This shaft carries the 640 mm cutting disc of an ice milling robot at 1,250 rpm, standing upright in two bearings with a belt pulley above and the disc's hub below. Measured down from the bearing housing's mounting face, the 25 × 52 × 15 bearings lie at 5 to 20 and 65 to 80 mm, a seal with a 32 mm lip runs on a separate spacer from 80 to 94 mm, and the hub, bore 25 mm, fills 94 to 121 mm; the pulley, also bored 25 mm, sits from 20 to 52 mm above the face, and both use 8 × 7 × 20 mm keys. Expect 30 N·m at peak and 800 N of belt pull at the pulley's middle, with meltwater at the lower end; 20 a year.

Bearings, hub and pulley all have 25 mm bores, so the shaft needs only one larger diameter. That is a 32 mm collar between pulley and upper bearing, whose two shoulders locate both.

Belt pull bends it most at the upper bearing's middle: 800 N × 48.5 mm = 39 N·m, or 25 MPa in 25 mm. Strength is no issue, so I choose stainless 303 because it turns freely and resists meltwater. Turning takes two chuckings, and the key seats are milled.

The bearing length is 25.01 mm for a light press. Hub and pulley seats are 24.97 mm, so both slide on by hand. Each key seat is 4 mm deep. At 30 N·m a key presses with 2.4 kN, about 67 MPa on the 3 mm that stands out.

Both ends stop 2 mm inside hub and pulley, so a washer on an M10 end screw clamps the part and not the shaft. The shaft is 169 mm long.

The model, in CadQuery:

```python
"""Spindle. z = 0 is the bearing housing's mounting face, and z points down, to the hub."""

import cadquery as cq

PITCH = {3: 0.5, 4: 0.7, 5: 0.8, 6: 1, 8: 1.25, 10: 1.5, 12: 1.75}
B6205 = (25, 52, 15, 33.6)
HEAD_D = 32
BEARING_AT = 36
SPACER_L = 14
SECOND_AT = BEARING_AT + B6205[2] + SPACER_L
SHOULDER_AT = SECOND_AT + B6205[2]
TOP_BEARING_AT = 5
HUB_AT = SHOULDER_AT + SPACER_L
HUB_BOSS = (50, 10)
HUB_T = 12
PILOT_H = 5
HUB_FACE = HUB_AT + HUB_BOSS[1] + HUB_T
SHAFT_END, JOURNAL_D, SEAT_D = HUB_FACE + PILOT_H - 2, 25.01, 24.97
KEY = (8, 7, 20)
KEY_DEEP = 4
KEY_AT = HUB_AT + 11
PULLEY_AT, PULLEY_L = -20, 32
PULLEY_KEY_AT = PULLEY_AT - PULLEY_L / 2 + 1


def blind_thread(body, face, d, depth):
    """Tapped hole in the middle of an end face, with the core drilled three pitches on."""
    core_d = round(d - PITCH[d], 1)
    return body.faces(face).workplane().cboreHole(core_d, d, depth, depth + 3 * PITCH[d])


SHAFT_NOSE = [(JOURNAL_D, SHOULDER_AT), (SEAT_D, SHOULDER_AT + 1), (SEAT_D, SHAFT_END), (0, SHAFT_END)]
SPINDLE_END = PULLEY_AT - PULLEY_L + 2
SPINDLE = [(0, SPINDLE_END), (SEAT_D, SPINDLE_END), (SEAT_D, PULLEY_AT), (HEAD_D, PULLEY_AT), (HEAD_D, TOP_BEARING_AT), (JOURNAL_D, TOP_BEARING_AT), *SHAFT_NOSE]
END_THREAD = 22  # depth of the M10 thread in each end

shaft = (
    cq.Workplane("XZ")
    .polyline([(d / 2, z) for d, z in SPINDLE])
    .close()
    .revolve(360, (0, 0), (0, 1))
)
shaft = shaft.faces("<Z or >Z").edges().chamfer(1)
shaft = shaft.edges(cq.selectors.RadiusNthSelector(-1)).chamfer(0.5)

# round-ended key seats on the +x side
keyways = (
    cq.Workplane("YZ", origin=(B6205[0] / 2 - KEY_DEEP, 0, 0))
    .pushPoints([(0, KEY_AT), (0, PULLEY_KEY_AT)])
    .slot2D(KEY[2], KEY[0], 90)
    .extrude(10)
)
shaft = shaft.cut(keyways)

for end in (">Z", "<Z"):
    shaft = blind_thread(shaft, end, 10, END_THREAD)

result = shaft
```
